- Keeps the inner rings of two angular contact bearings apart on a turning shaft.
- Shaft: 35 mm. Inner rings: 41.5 mm outside. Their facing sides are 60 mm apart.
- A nut on the shaft clamps both rings and this part against a shoulder.
- Round it, standing still, is a stainless 304 spacer for the outer rings, with a 50 mm bore and the same nominal length.
- The bearings are matched for 180 N of preload, which they have only if both spacers are equally long.
- Room air, slow turning, 300 a year.

Length is everything here. If this spacer is longer or shorter than the outer one, the difference goes straight into the bearings and the 180 N of preload is lost or multiplied. Holding an absolute length to microns would be dear, so I grind the end faces of both spacers together and keep them as a pair. It is made from stainless 304 like its partner, so that both grow alike with warmth.

The bore is 35.1 mm, which slides over the shaft and leaves the faces free to align with the rings. The outside is 40 mm: inside the rings' 41.5 mm, so it touches nothing that stands still, and 5 mm clear of the outer spacer. It is turned from tube before grinding, with 0.5 mm chamfers that keep burrs off the faces.

CAD program (FreeCAD, mm):

```python
"""Inner spacer."""

import FreeCAD as App
import Part
from FreeCAD import Vector

EDGE = 0.5
MAIN_BEARING = (35, 55, 10)
Z_MAIN_BEARINGS = (248, 318)
Z_SPACER = Z_MAIN_BEARINGS[0] + MAIN_BEARING[2]
INNER_SPACER = [(40, Z_MAIN_BEARINGS[1])], [(MAIN_BEARING[0] + 0.1, Z_MAIN_BEARINGS[1])]


def stepped(steps, base, side=1):
    """Corner points (r, z) of a stepped outside (side 1) or bore (side -1), with its edges chamfered."""
    points = [(steps[0][0] / 2 - side * EDGE, 0), (steps[0][0] / 2, EDGE)]
    for (d, top), (following, _) in zip(steps, steps[1:]):
        a, b, z = d / 2, following / 2, top - base
        edge = EDGE if abs(b - a) > 1 else 0.3
        if abs(b - a) < edge:
            points += [(a, z - EDGE), (b, z + EDGE)]
        elif (b - a) * side > 0:
            points += [(a, z), (b - side * edge, z), (b, z + edge)]
        else:
            points += [(a, z - edge), (a - side * edge, z), (b, z)]
    r, z = steps[-1][0] / 2, steps[-1][1] - base
    return points + [(r, z - EDGE), (r - side * EDGE, z)]


def half_section(points):
    corners = [Vector(r, 0, z) for r, z in points]
    return Part.Face(Part.makePolygon(corners + corners[:1]))


def turned(base, outside, inside):
    return half_section(stepped(outside, base) + stepped(inside, base, -1)[::-1])


def make_sleeve(base, outside, inside):
    return turned(base, outside, inside).revolve(Vector(0, 0, 0), Vector(0, 0, 1), 360)


result = make_sleeve(Z_SPACER, *INNER_SPACER)
Part.show(result)
```
